- A smooth front for the cast yoke that carries a walking robot's leg from the hip's roll motor. It hides the yoke's flange screws and takes scuffs.
- Datum: the roll axis (x, forward), with y to the side and z up.
- Yoke to be covered: its front is at x = 60 at axis height and x = 71 at z = −120; its half width grows from 39 to 46 mm.
- On each side the yoke has a faced pad at y = ±43.8 with an M3 thread at x = 37, z = −40.
- Behind the cover, a cradle with its front face at x = 32 turns about the roll axis, down to z = −46. Its arm reaches 77 mm from that axis: with the leg lifted outward to its limit of 170°, the arm's edge lies at z = −49 beside the cover.
- Below, the thigh turns about an upright axis; its top is at z = −121.
- A clamp band of 48 mm half width continues the shape behind x = 25, below z = −70.
- Left and right hips are mirror images. 6,000 a year in all.

The yoke is symmetrical about its middle plane, so one symmetrical cover serves both hips and needs one mould. It is a PC-ABS shell 1.9 mm thick, pulled forwards off its core.

- **Fit:** the half width grows from 46 to 48.4 mm, which leaves about 0.5 mm round the yoke's lower end and runs on into the clamp band. The top is rounded over the roll axis.
- **Moving neighbours:** the rear edge is cut back to x = 32.8 beside the cradle, and the bottom ends at z = −120.2. Both gaps are 0.8 mm. The rounded corner of the rear cut has its centre at z = −47.5, which keeps 0.8 mm there too: with the corner 4.5 mm higher, the cradle's arm would run 0.4 mm into it in the last degree of the leg's outward lift. The yoke's own cut has its corner at z = −43, and the arm runs 0.3 mm into that. The yoke's designer is asked to lower it by 2 mm: the arm then clears it by 0.5 mm, and past the limit still meets the yoke before the cover.
- **Fixing:** two M3 button screws go in from the sides, where the yoke has its threads. Inner pads bring the wall to the yoke's faces, and the heads sink below the surface. Both screws lie on one line, so without a stop only their friction would keep the cover from tilting: a push that turned it half a degree would bring its top edge, 86 mm higher, back onto the cradle. An inner rib at y = 0, z = 27, 3.9 mm high, therefore ends 0.2 mm before the yoke's front (x = 60). It lies 67 mm above the screws, so the top edge can move back only 0.2 × 86 / 67 = 0.26 mm, which leaves 0.5 mm to the cradle. At its root the rib is 1.1 mm thick, 0.6 of the wall, so that it leaves no sink mark in front.
- **Holes:** they lie across the mould's pull. Drilling them afterwards saves two side cores.

The part in CadQuery (millimetres):

```python
"""Yoke cover."""

import math
import cadquery as cq

YAW_X, YAW_Z = 25, -124
DRAFT = 1.5
SLOPE = math.tan(math.radians(DRAFT))

HIP_YAW_FACE = 4                                                         # above the thigh's origin
YOKE_END = YAW_Z + HIP_YAW_FACE - 0.2
YOKE_COVER = [(0, -46, 46, 66, 16, 27), (-40, -47.4, 47.4, 73, 28, 34), (-78, -48.2, 48.2, 74.5, 41, 42), (YOKE_END, -48.4, 48.4, 73.5, 44, 44)]
SECTIONS = 20                                                            # lofted between two rows


def rib(u0, u1, v0, v1, tip, root):
    """A rib over z from u0 to u1 and y from v0 to v1 at its tip, with a draft of 1 degree."""
    grown = 2 * (root - tip) * math.tan(math.radians(1))
    return (
        cq.Workplane("ZY", origin=(root, 0, 0))
        .center((u0 + u1) / 2, (v0 + v1) / 2)
        .rect(u1 - u0 + grown, v1 - v0 + grown)
        .extrude(root - tip, taper=1)
    )


def half_section(row, base):
    """The ten corners of a section's control polygon: flank, corner, top, corner, flank."""
    t, u0, u1, top, a, b = row
    a, b = min(a, 0.49 * (u1 - u0)), min(b, 0.98 * (top - base))
    lean = SLOPE * (top - base) * (1 - a / (0.5 * (u1 - u0)))
    sides = []
    for u, way in ((u0, 1), (u1, -1)):
        flank = [(t, u + way * SLOPE * (h - base), h) for h in (base, top - b, top - 0.43 * b)]
        sides.append(flank + [(t, u + way * (lean + 0.43 * a), top), (t, u + way * (lean + a), top)])
    return sides[0] + sides[1][::-1]


def thinned(rows, wall):
    """The rows of the room inside a wall; it runs past the open end."""
    inner, last = [], len(rows) - 1
    for k, (t, u0, u1, top, a, b) in enumerate(rows):
        before, after = rows[max(k - 1, 0)], rows[min(k + 1, last)]
        rates = [0 if k == 0 else out * (after[i] - before[i]) / (after[0] - before[0]) for i, out in ((1, -1), (2, 1), (3, 1))]
        flare = (rates[0] + rates[1]) / 2
        shift = -0.5 if k == last else wall * flare / math.hypot(1, flare)
        d0, d1, down = (wall * math.hypot(1, r) - r * shift for r in rates)
        inner.append((t + shift, u0 + d0, u1 - d1, top - down, max(a - d0, 1), max(b - down, 1)))
    return inner


def lengthened(p):
    """The corners of a section with its flanks drawn on below the parting."""
    return [p[0] + (p[0] - p[1]) * 0.5, *p[1:9], p[9] + (p[9] - p[8]) * 0.5]


def outline(p):
    return cq.Wire.assembleEdges([
        cq.Edge.makeLine(p[0], p[1]),
        cq.Edge.makeBezier(p[1:5]),
        cq.Edge.makeLine(p[4], p[5]),
        cq.Edge.makeBezier(p[5:9]),
        cq.Edge.makeLine(p[8], p[9]),
        cq.Edge.makeLine(p[9], p[0]),
    ])


def flow(rows, base, wall=0):
    """Half a body, lofted along z through rows (station, from, to, top, corner across, corner high) and standing on its parting at base.
    Its first end is round, its last end open. With wall: the room inside."""
    if wall:
        rows, base = thinned(rows, wall), base - 1
    nets = [half_section(row, base) for row in rows]
    nets[-1] = [(t + 0.6 * SLOPE * (h - base), u, h) for t, u, h in nets[-1]]
    steps = [max(math.dist(p[i], q[i]) for i in (0, 9)) for p, q in zip(nets, nets[1:])]

    def handle(k, i, reach):
        rates = [[(b - a) / steps[j] for a, b in zip(nets[j][i], nets[j + 1][i])] for j in (max(k - 1, 0), min(k, len(steps) - 1))]
        rate = [2 * p * q / (p + q) if p * q > 0 else 0 for p, q in zip(*rates)]
        if k == 0:
            rate = [rate[0], 0, 0]
        t, u, h = (c + r * reach for c, r in zip(nets[k][i], rate))
        return cq.Vector(h, u, t)

    # the round end
    p = lengthened([cq.Vector(h, u, t) for t, u, h in nets[0]])
    body = (
        cq.Workplane("XY", origin=(0, 0, rows[0][0]))
        .moveTo(p[9].x, p[9].y)
        .lineTo(p[8].x, p[8].y)
        .bezier([(c.x, c.y) for c in (p[7], p[6], p[5])], includeCurrent=True)
        .lineTo(p[5].x, 0)
        .lineTo(p[9].x, 0)
        .close()
        .revolve(180, (0, 0), (1, 0))
    )

    for k, step in enumerate(steps):
        net = [[handle(j, i, reach) for i in range(10)] for j, reach in ((k, 0), (k, step / 3), (k + 1, -step / 3), (k + 1, 0))]
        wires = []
        for n in range(SECTIONS + 1):
            s = n / SECTIONS
            r = 1 - s
            corners = [a * r**3 + b * (3 * r * r * s) + c * (3 * r * s * s) + d * s**3 for a, b, c, d in zip(*net)]
            wires.append(outline(lengthened(corners)))
        body = body.union(cq.Workplane(obj=cq.Solid.makeLoft(wires)), tol=1e-4)

    # the flat parting
    return body.cut(cq.Workplane(origin=(base - 10, 0, -40)).box(20, 200, 300))


def yoke_cover_moulding():
    room = flow(YOKE_COVER, YAW_X, 1.9)
    for side in (1, -1):
        room = room.cut(rib(-45, -35, *sorted((43.95 * side, 50 * side)), YAW_X + 7, 70))
    room = room.cut(rib(26.5, 27.5, -5, 5, 60.2, 70))      # ends 0.2 before the yoke's front, and keeps the cover from tilting onto the cradle

    # room for the cradle and its arm
    corner = 10 * math.sqrt(0.5)
    relief = (
        cq.Workplane("XZ")
        .moveTo(15, -57.5)
        .lineTo(22.8, -57.5)
        .threePointArc((22.8 + corner, -47.5 - corner), (32.8, -47.5))
        .lineTo(32.8, 62)
        .lineTo(15, 62)
        .close()
        .extrude(60, both=True)
    )
    return flow(YOKE_COVER, YAW_X).cut(room).cut(relief)


def make_yoke_cover():
    cover = yoke_cover_moulding()
    # ISO7380 M3 screws, sunk by 3
    for side in (1, -1):
        face = cq.Workplane(cq.Plane(origin=(37, 48 * side, -40), xDir=(1, 0, 0), normal=(0, side, 0)))
        cover = cover.copyWorkplane(face).pushPoints([(0, 0)]).cboreHole(3.4, 6.2, 3, depth=4.5)
    return cover


result = make_yoke_cover()
```
